The pan of a laboratory heating bath holds at least 4 litres of water, or of oil at 180 °C, with 25 mm of freeboard, and a round flask 131 mm across dips into it. A ring-shaped 1,300 W heater, 206 mm outside and 72 mm inside, must lie fully against its underside. With the heater's top face as datum, the pan hangs on a housing ring 283 mm across whose outer edge is 122.5 mm up and whose top falls outward at 35°; screw pads leave a circle of 268 mm free inside that ring. Users need to see the least and the most filling, spills must not run into the housing, and 3,000 pans are made a year.

Hot water, oil and cleaning call for 316L, and the round shape with its lip can be drawn from 1 mm sheet. The blank is about 1.8 times as wide as the body, so it is drawn in two steps. At this volume the dies are justified.

Inside, the pan is 253 mm across at the top, 2 mm less at the floor, and 126 mm deep. The 22 mm floor radius helps the draw and still leaves a flat 207 mm across, just enough for the heater.

The lip runs outward and then falls at 35°, flush with the ring below. It ends 291 mm across, 4 mm beyond the ring's edge, so drips fall outside the housing.

Three shallow marks in the wall show the filling, 54, 75 and 85 mm above the floor. The upper one stands for π x 126² x 85, less the floor's radius, or 4.15 litres, and leaves 41 mm of freeboard with the flask out. Half under, the flask displaces 0.59 litres and lifts the level by 12 mm, so 29 mm are left. A mark at 92 mm, for 4.5 litres, would leave only 22 mm, 3 mm too few.

Oil swells by 11 to 15% on its way to 180 °C. Filled cold to the upper mark, it would leave only 17 to 20 mm with the flask half under. Cold oil may therefore only reach the middle mark, 10 mm lower, or 3.65 litres, and the manual must say that this mark is the most for cold oil. Hot, it makes 4.05 to 4.2 litres, and with the flask half under at least 28 mm are left.

The model, in build123d:

```python
"""Pan, about its axis; z counts from the bench, and the heater's top face lies at z = 145."""

from math import cos, radians, tan
from build123d import *

UP = (0, 0, 1)
CUT = Mode.SUBTRACT


def slope(length, angle):
    return length * tan(radians(angle))


PAN_R = 126.5
LIP_R = 145.5
PAN_T = 1
PAN_FLOOR = 146
PAN_TOP = 272
LIP_FROM = 137
LIP_ANGLE = 35
LEVELS, LEVEL_AT = (200, 221, 231), 112  # marks for the least filling, the most cold oil and the most water


def outline(points):
    """A face through points: (x, y, R) rounds that corner, (x, y, xm, ym) arrives by an arc through (xm, ym)."""
    with BuildSketch(mode=Mode.PRIVATE) as sketch:
        with BuildLine():
            for a, b in zip(points, points[1:] + points[:1]):
                ThreePointArc(a[:2], b[2:], b[:2]) if len(b) == 4 else Line(a[:2], b[:2])
        make_face()
        for x, y, radius in (p for p in points if len(p) == 3):
            fillet(sketch.vertices().sort_by_distance((x, y, 0))[0], radius)
    face = sketch.sketch.face()
    return face if face.normal_at().Z > 0 else -face


def rect(x0, x1, y0, y1, *radius):
    return [(x0, y0, *radius), (x1, y0, *radius), (x1, y1, *radius), (x0, y1, *radius)]


def turned(profile, place=Location(), mode=Mode.ADD):
    add(place * Solid.revolve(Plane.XZ * outline(profile), 360, Axis.Z), mode=mode)


def strip(path, t, radii):
    """The section of a bent sheet: it lies to the left of its path, with these inside radii."""
    points, near, far = [Vector(*p) for p in path], [], []
    ways = [(b - a).normalized() for a, b in zip(points, points[1:])]
    for p, a, b, r in zip(points, ways[:1] + ways, ways + ways[-1:], [0, *radii, 0]):
        q, left = p + Vector(UP).cross(a + b) * t / (1 + a.dot(b)), a.cross(b).Z > 0
        near.append((p.X, p.Y, r + t * left) if r else (p.X, p.Y))
        far.append((q.X, q.Y, r + t * (not left)) if r else (q.X, q.Y))
    return near + far[::-1]


PAN_PATH = [(LIP_R, PAN_TOP - slope(LIP_R - LIP_FROM, LIP_ANGLE)), (LIP_FROM, PAN_TOP), (PAN_R, PAN_TOP), (PAN_R - 1, PAN_FLOOR), (0, PAN_FLOOR)]
PAN_SECTION = [*strip(PAN_PATH, PAN_T, [5, 6, 22])[:-1], (LIP_R, PAN_PATH[0][1] - PAN_T / cos(radians(LIP_ANGLE)))]

with BuildPart() as pan:
    turned(PAN_SECTION)
    for z in LEVELS:
        wall = PAN_R - (PAN_TOP - z) / (PAN_TOP - PAN_FLOOR)
        revolve(Rot(0, 0, LEVEL_AT) * (Plane.XZ * outline(rect(wall - 1, wall + 0.1, z - 0.8, z + 0.8))), Axis.Z, 9, mode=CUT)

result = pan.part
```
